A small catamaran's hull is bonded from an upper and a lower ASA shell, 2.3 mm thick, that butt at one level. This part backs the butt from inside, lines up the rims and carries the bond.

Datum: centreline, transom (x = 0) and seam (z = 0).

- Outer outline of one half: (240, 0), (240, 90), (134, 170), (0, 170), (0, 296), (750, 296), a 1,452 mm arc to the rounded stem, its tip at (1158, 233), a matching arc back to (804, 171), then (856, 86), (856, 0).
- Outer corners have 6 mm radius; hollow ones have 5.3 mm inside.
- Both shells narrow by 3° away from the seam. End faces lean inward from z = +10.
- Bulkhead shoulders support the part at z = -10.
- Hard set-down: 353 N through the whole seam.
- Salt water, 0 to 50 °C.
- 80 a year, one for each half of a boat.

The seam needs alignment and a tight glue line more than strength. A strip about 2.2 m long with 10 mm on each shell gives some 44,000 mm² of bond per shell over both halves, so 353 N is under 0.01 MPa.

I use ASA, which bonds and expands like the shells. The height is 20 mm: from the bulkhead shoulders up to where the end faces begin to lean. At 2 mm thick it can be laser-cut as a straight strip and bent hot over a form.

The outer face leaves 0.1 mm for glue at its top and bottom edges. The shells' draft widens that to about 0.6 mm at the butt, so the adhesive must fill gaps. Outward corners have a 5 mm outside radius, and hollow corners follow the shell's 5.3 mm. The shell's outward corners are tighter inside, at 3.7 mm, so the gap grows there. At the narrow stem it is about 4 mm at the strip's edges and 6 mm at the butt, and the strip doesn't line up the rims: hold them flush from outside, and pack the tip with an adhesive rated for a 6 mm gap.

Each strip stops 0.1 mm short of the centreline. It is the same above and below its middle, so one shape turned over serves both halves.

The model, in CadQuery:

```python
"""Seam strip."""

from math import acos, atan2, cos, radians, sin, tan
import cadquery as cq

LENGTH, HULL_Y, HULL_HALF, BOW_START = 1158, 233, 63, 750
EDGE_R, ROOT_R = 6, 3
DRAFT = 3  # on transoms and topsides
WALL = 2.3
BOND = 0.1
NOTCH_X = 240
NOTCH_HALF = 90
GUSSET_X = 134
NOSE_X = 856
NOSE_HALF = 86
CHEEK_X = 805
STRIP_H, STRIP_T, STRIP_R = 20, 2, 5
INNER_Y = HULL_Y - HULL_HALF
CORE_HALF = HULL_HALF - EDGE_R
BOW_R = ((LENGTH - EDGE_R - BOW_START) ** 2 + CORE_HALF**2) / (2 * CORE_HALF)
GUSSET_WAY = atan2(NOTCH_X - GUSSET_X, INNER_Y - NOTCH_HALF)
CHEEK_WAY = atan2(NOSE_X - CHEEK_X, INNER_Y - NOSE_HALF)


def hull_form(inset, corner_r):
    """One hull, inset from its outline at the seam: it runs straight, then sweeps in to the rounded stem."""
    half = HULL_HALF - inset
    centre = CORE_HALF - BOW_R
    radius = half - centre
    sweep = acos(-centre / (radius - corner_r))
    stem = BOW_START + (radius - corner_r) * sin(sweep) + corner_r
    mid_x, mid_y = BOW_START + radius * sin(sweep / 2), centre + radius * cos(sweep / 2)
    end_x, end_y = BOW_START + radius * sin(sweep), centre + radius * cos(sweep)
    return (
        cq.Workplane("XY", origin=(0, HULL_Y, 0))
        .moveTo(inset, -half)
        .lineTo(BOW_START, -half)
        .threePointArc((mid_x, -mid_y), (end_x, -end_y))
        .threePointArc((stem, 0), (end_x, end_y))
        .threePointArc((mid_x, mid_y), (BOW_START, half))
        .lineTo(inset, half)
        .close()
        .extrude(STRIP_H / 2, both=True)
        .edges("|Z").edges("<X")
        .fillet(corner_r)
    )


def bridge_form(inset, corner_r):
    """The port half of the tunnel roof with its gusset and cheek, which run on into the hull."""
    notch_x, notch_y = NOTCH_X + inset, NOTCH_HALF + inset * tan(GUSSET_WAY / 2)
    nose_x, nose_y = NOSE_X - inset, NOSE_HALF - inset * tan(CHEEK_WAY / 2)
    return (
        cq.Workplane("XY")
        .polyline([
            (notch_x, BOND),
            (nose_x, BOND),
            (nose_x, nose_y),
            (nose_x - (HULL_Y - nose_y) * tan(CHEEK_WAY), HULL_Y),
            (notch_x - (HULL_Y - notch_y) * tan(GUSSET_WAY), HULL_Y),
            (notch_x, notch_y),
        ])
        .close()
        .extrude(STRIP_H / 2, both=True)
        .edges("|Z").edges(cq.selectors.NearestToPointSelector((nose_x, nose_y, 0)))
        .fillet(corner_r)
    )


def seam_room(depth):
    """The port half of the room inside both shells, less the glue line and a further depth."""
    inset = WALL + BOND + (STRIP_H / 2 - BOND) * tan(radians(DRAFT)) + depth
    corner_r = STRIP_R - depth
    gusset_roots = cq.selectors.BoxSelector((GUSSET_X - 10, NOTCH_HALF / 2, -1), (NOTCH_X + 10, INNER_Y + 10, 1))
    cheek_root = cq.selectors.BoxSelector((CHEEK_X - 20, INNER_Y - 10, -1), (CHEEK_X + 10, INNER_Y + 10, 1))
    return (
        hull_form(inset, corner_r)
        .union(bridge_form(inset, corner_r))
        .edges("|Z").edges(gusset_roots + cheek_root)
        .fillet(ROOT_R + WALL + depth)
    )


def make_seam_strip():
    """The backing strip behind the seam, from the middle of the notch round one hull to the middle of the nose."""
    return seam_room(0).cut(seam_room(STRIP_T))


result = make_seam_strip()
```
